We need the pressure barrel for a small hydraulic cylinder that releases tools in a milling spindle. An 80 mm piston slides 7 mm in it, 500,000 times, with oil at up to 24 bar behind and air at 6 bar ahead.

The barrel is clamped between two flat end faces 117 mm apart. From the front one, which is the datum, a 79.92 mm spigot enters 14 mm; from the rear one, an equal spigot enters 8 mm. Each has an O-ring that stands 81.1 mm across before fitting. The rear ring begins 2.7 mm from the barrel's end.

The piston has a leakage groove between its oil and air seals. It covers 53 to 64 mm from the datum at rest and 46 to 57 mm when forward. Whatever collects there must drain downward.

Six tie rods and an air tube surround the barrel and leave a radius of 53.8 mm free. One goes into each of 300 units a year.

The seals' life depends on the bore, so this is S355 tube, turned to length and honed to 80 mm. Paint goes on the outside only.

With 100 mm outside, the wall is 10 mm. At 24 bar the bore sees 2.4 x (50² + 40²) / (50² - 40²) = 11 MPa, so pressure hardly strains it. The outside stays 3.8 mm clear of the tie rods.

Both ends of the bore open to 81.6 mm over a length of 2 mm. An O-ring 81.1 mm across therefore enters without being cut. The cone must stay short, because the rear ring seals from 2.7 mm inwards.

One 2.5 mm hole goes through the underside 55 mm from the front. The piston's groove covers 53 to 57 mm in both end positions, so the hole always opens into the groove and never under a seal. Leaked oil or air escapes there and cannot cross to the other side. When the piston is fitted, though, its leading seal must cross the hole, and a sharp edge in the bore would nick it. That edge is therefore rounded by 0.3 mm before the final honing; the mouth is then 3.1 mm wide and still within the groove.

The model, in FreeCAD:

```python
"""Oil barrel."""

import FreeCAD as App
import Part
from FreeCAD import Vector

UP = Vector(0, 1, 0)
STROKE = 5
GAP = 2
X_CASE = 230
CASE_T = 84
X_PLATE = X_CASE + CASE_T
BRACKET_L = 89
OIL_D = 100
OIL_L = 117
OIL_BORE = 80
GLAND_L = 14
PUSH = GAP + STROKE
HUB = 2
X_OIL = X_PLATE + BRACKET_L
X_PISTON = X_OIL + GLAND_L + PUSH + HUB

VENT_Z = 32
VENT_ROUND = 0.3

# (diameter, z), up the outside and back down the bore
corners = [
    (OIL_D - 1, 0),
    (OIL_D, 0.5),
    (OIL_D, OIL_L - 0.5),
    (OIL_D - 1, OIL_L),
    (OIL_BORE + 1.6, OIL_L),
    (OIL_BORE, OIL_L - 2),
    (OIL_BORE, 2),
    (OIL_BORE + 1.6, 0),
]
points = [Vector(d / 2, 0, z) for d, z in corners]
profile = Part.Face(Part.makePolygon(points + points[:1]))
oil_barrel = profile.revolve(Vector(0, 0, 0), Vector(0, 0, 1), 360)

# The vent drill starts 1 mm outside the barrel
barrel_vent = Part.makeCylinder(2.5 / 2, 11 + 1, Vector(0, -OIL_D / 2 - 1, X_PISTON - X_OIL + VENT_Z), UP)

vented = oil_barrel.cut(barrel_vent)

# A piston seal crosses the vent's edge in the bore, so it is rounded, before the final honing
vent_mouth = [edge for edge in vented.Edges if abs(edge.CenterOfMass.y + OIL_BORE / 2) < 0.1]
result = vented.makeFillet(VENT_ROUND, vent_mouth)
Part.show(result)
```
